This conductor takes 15 A from a corner terminal of a relay socket, round a panel screw, to a pin near the side. Positions are from the socket's centre.

- Terminal: M3.5 screw at (14.4, 17.6), nut 6 mm square below, clamp plate 7.5 mm wide above.
- Peg 1.8 mm across at (12, 6.8).
- Spring fork at (8.06, 3.34), seat 1.4 x 2.6 mm, joined to the upper face.
- The wall round the panel screw has a 3.6 mm radius about (16.5, 0).
- In some chambers a wall fills x above 17.7 up to y 12.9.
- Inner walls: x 10.1 above y 9.4, the diagonal y = x - 0.7 below.
- Side wall at x 18.7. For 600 V creepage to the rail, stay inside x 18.1 up to y 19.5.
- Insertion passes hooks at y 21.2.
- Thickness available: 0.8 mm.
- Half the positions are left-handed; 800,000 a year.

A strip 5.6 mm wide laid straight from terminal to pin would cut into the inner wall, and the panel screw must stay clear of live metal. The strip therefore runs down from the pad and turns inward along a 45° knee. The knee's edge stays 4.9 mm from the panel screw's axis.

The link is 5.6 mm wide above the knee. The pad widens only from y 14, beyond the wall that some chambers have.

Over the rail the pad's outer edge is set in to x 18.0 for creepage. It returns to the full 8.4 mm width beyond y 20.2.

The tightest section is beside the screw hole: (7.8 - 3.7) x 0.8 = 3.3 mm², or 4.6 A/mm². The section beside the peg hole is about the same, so neither neck dominates.

It is blanked from 0.8 mm brass C260 and left flat, so turning it over gives the other hand. It is tin plated together with its welded fork.

The part in FreeCAD (millimetres):

```python
"""Outer contact."""

import math

import FreeCAD as App
import Part
from FreeCAD import Vector

CLOSE_FIT = 0.1
PITCH = 9.6
SCREW_Y = 17.6
PIN_CIRCLE = 17.45
PIN_FAR = PIN_CIRCLE / 2 * math.cos(math.radians(22.5))
PEG_D = 1.8
INNER_PEG = (PITCH / 2, 12)
OUTER_PEG = (12, 6.8)
STRIP, CORNER_R = 0.8, 0.4
PAD_W, PAD_FROM, PAD_TO, PAD_HOLE = 8.4, 14, 21.1, 3.7
LINK_X, LINK_FROM, LINK_KNEE, DIAGONAL = 15.8, 1.6, 11.2, 1
SET_IN, EAR_Y = 0.6, 20.2  # over the rail an outer pad keeps off the side wall, for creepage at 600 V
LEAF_W = 2.6


def strip_plan(outer):
    """Corners and holes of a contact strip in the upper right quarter. Turned over, it serves on the left."""
    x, peg = (1.5 * PITCH, OUTER_PEG) if outer else (PITCH / 2, INNER_PEG)
    left, right, end = x - PAD_W / 2, x + PAD_W / 2, PIN_FAR - LEAF_W / 2
    if outer:
        corners = [(end, LINK_FROM), (LINK_KNEE, LINK_FROM), (LINK_X, LINK_FROM + LINK_X - LINK_KNEE),
                   (LINK_X, PAD_FROM), (right - SET_IN, PAD_FROM), (right - SET_IN, EAR_Y - SET_IN), (right, EAR_Y),
                   (right, PAD_TO), (left, PAD_TO), (left, left - DIAGONAL), (end, end - DIAGONAL)]
    else:
        corners = [(left, end), (end - DIAGONAL, end), (right, right + DIAGONAL), (right, PAD_TO), (left, PAD_TO)]
    return corners, [((x, SCREW_Y), PAD_HOLE), (peg, PEG_D + CLOSE_FIT)]


outer = True

corners, holes = strip_plan(outer)
points = [Vector(x, y, -STRIP / 2) for x, y in corners]
plan = Part.Face(Part.makePolygon(points + points[:1]))
strip = plan.extrude(Vector(0, 0, STRIP))
strip = strip.makeFillet(CORNER_R, [e for e in strip.Edges if e.BoundBox.ZLength > STRIP / 2])
for (x, y), diameter in holes:
    strip = strip.cut(Part.makeCylinder(diameter / 2, 2 * STRIP, Vector(x, y, -STRIP)))

result = strip
Part.show(result)
```
